Water must stay off the encoder at the back of a hosed-down motor, and its cable outlet needs a seat. z runs rearward from the shield's rear face; x is sideways, y up from the axis.
- Shield: 40 mm square, spigot 36.05 x 4 with a 34 x 1.5 O-ring; M2 x 18 screws at (-12.5, 17.6) and (12.5, -17.6).
- Screw heads of 4.5 x 2.5 mm stand on the shield at (-17.3, 15) and (17.3, -15).
- Board 34 mm across; its screw heads reach z = 13.8.
- Outlet: foot 11.4 x 21.2, seated at y = 23.6, centred on x = 9.4, z = 10.5; M1.6 screws at ±8.6 in x, ±3.7 in z. A 9 x 2.8 mm plug passes down to the board.
- A driver with a 4 mm shank passes at radius 23, 45° and 225°.
- Rear limit z = 23.5. IP65, up to 95 °C, 20,000 a year.

The walls carry little load but the shape is busy, so it is moulded in PA6-GF30, with a slide for the outlet's seat. The part is 16.2 mm long. Its end wall of 1.8 mm starts at z = 14.4 and clears the board's screws by 0.6 mm.

The outlet's seat is a pedestal 3.6 mm above the body. A way of 9.2 x 5.2 mm runs down through it for the plug. Four 2.15 mm holes take heat-set brass inserts for the M1.6 screws.

One driver passes under the outlet, where the corner must stay full to carry the foot. There it gets a 4.8 mm hole; the opposite corner is simply scooped. Pockets of 4.9 mm clear the shield's screw heads and open to the side as windows. They lie outside the O-ring, so they don't need sealing. Notches in the rear edge sink the cover's own screw heads by 1.6 of their 2 mm.

CAD program (build123d, mm):

```python
"""Encoder cover."""

from math import cos, radians, sin, tan
from build123d import *

FRAME = 40
HALF = FRAME / 2
CORNER_R = 1
BODY_L = 67.7
HOUSING_L = 48.5
MOUNT_PCD = 46
MOUNT_ANGLES = (45, 225)
LEAD_IN = 0.3
SCOOP_KEY = (7, 20.7)  # width on the flats, and distance from the axis, where the mounting screw's key, or a bit with a 4 mm shank, passes
SHIELD_T = 3
COVER_Z = HOUSING_L + SHIELD_T
COVER_REGISTER_D = 36.2
SHIELD_SCREWS = [(-17.3, 15), (17.3, -15)]
COVER_SCREWS = [(-12.5, 17.6), (12.5, -17.6)]
COVER_SCREW_HOLE_D = 2.4
COVER_L = BODY_L - COVER_Z
COVER_WALL, COVER_EDGE_R = 1.8, 0.7
COVER_ROOM_D, COVER_SEAT_L = 35.8, 4.2
WINDOW_L, WINDOW_Y, HEAD_POCKET_D = 6, (13.5, 18.6), 4.9
NOTCH_L, NOTCH_W, NOTCH_MOUTH = 1.6, 4.6, 6.6
KEY_HOLE_D = 4.8  # on the axis of the upper mounting screw, for its key or bit
CORNER_CORE_AT, CORNER_CORE_D = (16.7, 14.6), 3.2
PEDESTAL_H, PEDESTAL_BLEND = 3.6, 0.8
INSERT_D, INSERT_L, INSERT_FIT, INSERT_HOLE_L = 2.2, 3, 0.05, 4
PEDESTAL_WAY, PEDESTAL_WAY_X, PEDESTAL_WAY_L = (9.2, 5.2), 8.1, 12.5  # passes the board's plug
DRAFT, FINE_DRAFT = 1, 0.6
FOOT_R = 1.9
OUTLET_HOLE_D = 1.9
GASKET_R = 0.9
ENCODER_FOOT, ENCODER_SCREW_IN = (11.4, 21.2), 2
ENCODER_AT = (BODY_L - ENCODER_FOOT[0] / 2, 9.4, FRAME + PEDESTAL_H)
ENCODER_SCREWS = [(i * (ENCODER_FOOT[0] / 2 - ENCODER_SCREW_IN), j * (ENCODER_FOOT[1] / 2 - ENCODER_SCREW_IN)) for j in (-1, 1) for i in (-1, 1)]


def slope(angle):
    return tan(radians(angle))


def polar(r, angle):
    return r * cos(radians(angle)), r * sin(radians(angle))


def half_section(points, blends=(), radius=0):
    """A half section of (radius, z) corners, to be revolved about z; the corners in blends are rounded."""
    with BuildSketch(Plane.XZ) as section:
        with BuildLine():
            Polyline(*points, close=True)
        make_face()
        if blends:
            fillet([section.vertices().sort_by_distance(corner)[0] for corner in blends], radius)
    return section.sketch


def drafted(outline, length, angle):
    """An outline extruded along its normal, with walls that lean in by the angle."""
    base = Plane(outline.face())
    with BuildPart() as body:
        extrude(outline, length)
        draft(body.faces().sort_by(Axis(base.origin, base.z_dir))[1:-1], base, angle)
    return body.part


def on_top(x, z, height=HALF):
    """A place on the motor's upper face, looking up."""
    return Location((x, height, z), (-90, 0, 0))


def scoop_radius(width, root):
    edge = Vector(HALF, HALF - width).rotate(Axis.Z, -45)
    rise = edge.X - root
    return (edge.Y**2 + rise**2) / (2 * rise)


def scoop(width, root):
    """The section of a corner scoop, with the corner on +x."""
    radius = scoop_radius(width, root)
    with BuildSketch() as section:
        with Locations((root + radius, 0)):
            Circle(radius)
    return section.sketch


def rear_outline(scooped=MOUNT_ANGLES):
    with BuildSketch() as outline:
        RectangleRounded(FRAME, FRAME, CORNER_R)
        for angle in scooped:
            add(Rot(0, 0, angle) * scoop(*SCOOP_KEY), mode=Mode.SUBTRACT)
    return outline.sketch


PEDESTAL_HOLES = [(ENCODER_AT[1] + y, ENCODER_AT[0] + x - COVER_Z) for x, y in ENCODER_SCREWS]


def head_pocket():
    """The room for a shield screw's head in the cover, open to the side as a window."""
    x, y = SHIELD_SCREWS[0]
    with BuildPart() as pocket:
        with BuildSketch():
            with Locations((x, y)):
                Circle(HEAD_POCKET_D / 2)
        extrude(amount=WINDOW_L, taper=DRAFT)
        add(drafted(Pos(x - 1, sum(WINDOW_Y) / 2) * rounded_outline((HEAD_POCKET_D + 1, WINDOW_Y[1] - WINDOW_Y[0])), WINDOW_L, DRAFT))
    return pocket.part


def pedestal_way():
    outline = on_top(PEDESTAL_WAY_X, ENCODER_AT[0] - COVER_Z, HALF + PEDESTAL_H - PEDESTAL_WAY_L) * rounded_outline(PEDESTAL_WAY)
    return drafted(outline, PEDESTAL_WAY_L, -FINE_DRAFT)


def pedestal():
    """The encoder outlet's pedestal, with the blend at its root on the two sides that stand on the cover's top."""
    middle, root = ENCODER_AT[0] - COVER_Z, HALF - COVER_L * slope(FINE_DRAFT)
    with BuildPart() as post:
        with BuildSketch(on_top(ENCODER_AT[1], middle, HALF - CORNER_R)):
            RectangleRounded(ENCODER_FOOT[1] - 0.1, ENCODER_FOOT[0] - 0.1, FOOT_R)
        extrude(amount=PEDESTAL_H + CORNER_R, taper=FINE_DRAFT)
    with BuildPart() as blend:
        add(post.part)
        with Locations((ENCODER_AT[1], root, middle)):
            Box(FRAME, CORNER_R, FRAME, align=(Align.CENTER, Align.MAX, Align.CENTER))
        fillet(blend.faces().filter_by(Plane.XZ).sort_by(Axis.Y)[1].inner_wires()[0].edges(), PEDESTAL_BLEND)
        with Locations((HALF - 2 * CORNER_R, HALF, COVER_L - 2 * COVER_EDGE_R)):
            Box(HALF + PEDESTAL_H, 2 * CORNER_R, COVER_L - 2 * COVER_WALL, align=(Align.MAX, Align.CENTER, Align.MAX), mode=Mode.INTERSECT)
        add(post.part)
    return blend.part


def insert_holes():
    with BuildPart() as holes:
        with Locations(*[on_top(x, z, HALF + PEDESTAL_H) for x, z in PEDESTAL_HOLES]):
            r = (INSERT_D - INSERT_FIT) / 2
            Cylinder(r, INSERT_L, align=(Align.CENTER, Align.CENTER, Align.MAX))
            Cone(OUTLET_HOLE_D / 2 - INSERT_HOLE_L * slope(FINE_DRAFT), OUTLET_HOLE_D / 2, INSERT_HOLE_L, align=(Align.CENTER, Align.CENTER, Align.MAX))
    return holes.part


KEY_HOLE_AT = polar(MOUNT_PCD / 2, MOUNT_ANGLES[0])


def rounded_outline(opening, margin=0):
    with BuildSketch() as outline:
        RectangleRounded(opening[0] + 2 * margin, opening[1] + 2 * margin, GASKET_R + max(margin, 0))
    return outline.sketch


register, room, floor = COVER_REGISTER_D / 2, COVER_ROOM_D / 2, COVER_L - COVER_WALL
with BuildPart() as cover:
    add(drafted(rear_outline(scooped=()), COVER_L, FINE_DRAFT))
    fillet(cover.edges().group_by(Axis.Z)[-1], COVER_EDGE_R)
    add(drafted(Rot(0, 0, MOUNT_ANGLES[1]) * scoop(*SCOOP_KEY), COVER_L, -FINE_DRAFT), mode=Mode.SUBTRACT)
    add(pedestal())
    corner = [(room - (floor - COVER_SEAT_L) * slope(DRAFT), floor)]
    revolve(half_section([(0, 0), (register + LEAD_IN, 0), (register, 2 * LEAD_IN), (register, COVER_SEAT_L), (room, COVER_SEAT_L), *corner, (0, floor)], corner, COVER_WALL / 2 + 0.3),
            Axis.Z, mode=Mode.SUBTRACT)
    for turn in (0, 180):
        add(Rot(0, 0, turn) * head_pocket(), mode=Mode.SUBTRACT)
        with BuildSketch(Rot(0, 0, turn)):
            with Locations((-CORNER_CORE_AT[0], CORNER_CORE_AT[1])):
                Circle(CORNER_CORE_D / 2)
        extrude(amount=floor - NOTCH_L, taper=FINE_DRAFT, mode=Mode.SUBTRACT)
        with BuildSketch(Location((0, 0, COVER_L - NOTCH_L), (0, 0, turn))):
            with Locations(COVER_SCREWS[0]):
                Circle(NOTCH_W / 2)
                Polygon((-NOTCH_W / 2, 0), (NOTCH_W / 2, 0), (NOTCH_MOUTH / 2, 3), (-NOTCH_MOUTH / 2, 3), align=None)
        extrude(amount=NOTCH_L, mode=Mode.SUBTRACT)
    with BuildSketch():
        with Locations(*COVER_SCREWS):
            Circle(COVER_SCREW_HOLE_D / 2 + 0.1)
        with Locations(KEY_HOLE_AT):
            Circle(KEY_HOLE_D / 2)
    extrude(amount=COVER_L, taper=FINE_DRAFT, mode=Mode.SUBTRACT)
    add(pedestal_way(), mode=Mode.SUBTRACT)
    add(insert_holes(), mode=Mode.SUBTRACT)

result = cover.part
```
